A finger-operated bolt holds the brush guard on the underside of a robot vacuum; there are two per robot, 200,000 a year. The guard should click shut with one push and open by sliding both bolts inward.

Take x outward from the guard's middle and z = 0 at the face the bolt slides on. It runs in a channel 8.1 mm wide and 3.6 mm high that ends at x 45. The chassis edge it must hook over lies at x 48.8, its top level with z = 0. A slot through the guard, x 29.2 to 36.6 and 6.4 mm wide, leads down to a finger pocket; the guard's outer face is at z −7, and nothing may stand out there.

A spring, 4.4 mm outside, 0.4 wire, sits on a fixed rib at x 8 with its axis at z 1.4. It should end at x 25 and push with about 2 N. A snag can load the tip with 9 N. No grease.

It slides dry in dust, so I choose acetal. The bolt is 7.5 mm wide and 3.25 thick, reaching from x 25 to x 51. That puts 2.2 mm over the chassis edge; the slot allows about 4 mm of travel, so the bolt clears the edge by 1.8.

The tip's upper side is bevelled, 2.5 mm over 3.2. When the guard is pushed home the edge should force the bolt back, so that it snaps over by itself. The bevel therefore starts at x 51 − 3.2 = 47.8, 1 mm inside the edge. A bolt 1 mm longer would hook over further, but its bevel would start at x 48.8, exactly in line with the edge, and a guard that sits slightly to one side would land one bolt's flat top on the chassis. The flat lower side then carries the guard. At 9 N the bending at the channel's end is 9 × 5 = 45 N mm, only about 3.4 MPa.

The finger knob, 3.2 × 6 mm, passes through the slot and also stops the bolt against the slot's outer end. It finishes 1.5 mm inside the guard's face, so it can't catch on a rug.

A small peg at the rear, 3 mm long, centres the spring. The mould parts at the sliding face.

CAD program (CadQuery, mm):

```python
"""Latch. The face it slides on, z = 0 in the brief, lies at z = FRAME_TOP here."""

import cadquery as cq

DRAFT = 1.0
FRAME_TOP = 14.5
GUARD_FACE = 7.5
LATCH_KNOB_X = 35
LATCH_FROM = 25
LATCH_TO = 51  # the bevel starts 1 inside the chassis' edge, for a guard that sits to one side
LATCH_WIDTH = 7.5
LATCH_TOP = 17.9

LATCH_AXIS_Z = (FRAME_TOP + LATCH_TOP) / 2 - 0.3


def make_latch():
    """A bolt with a finger knob; its tip is bevelled to snap over the chassis."""
    bolt = (
        cq.Workplane("XZ")
        .polyline([
            (LATCH_FROM, FRAME_TOP + 0.15),
            (LATCH_TO, FRAME_TOP + 0.15),
            (LATCH_TO, FRAME_TOP + 0.9),
            (LATCH_TO - 3.2, LATCH_TOP),
            (LATCH_FROM, LATCH_TOP),
        ])
        .close()
        .extrude(LATCH_WIDTH / 2, both=True)
    )
    knob_top = FRAME_TOP + 0.2
    knob = (
        cq.Workplane("XY", origin=(LATCH_KNOB_X, 0, knob_top))
        .placeSketch(cq.Sketch().rect(3.2, 6).vertices().fillet(0.6))
        .extrude(GUARD_FACE + 1.5 - knob_top, taper=DRAFT)
    )
    # carries the spring
    tail = (
        cq.Workplane("XY", origin=(LATCH_FROM - 1, 0, FRAME_TOP + 0.15))
        .rect(4, 2)
        .extrude(LATCH_AXIS_Z + 1 - (FRAME_TOP + 0.15))
    )
    return bolt.union(knob).union(tail)


result = make_latch()
```
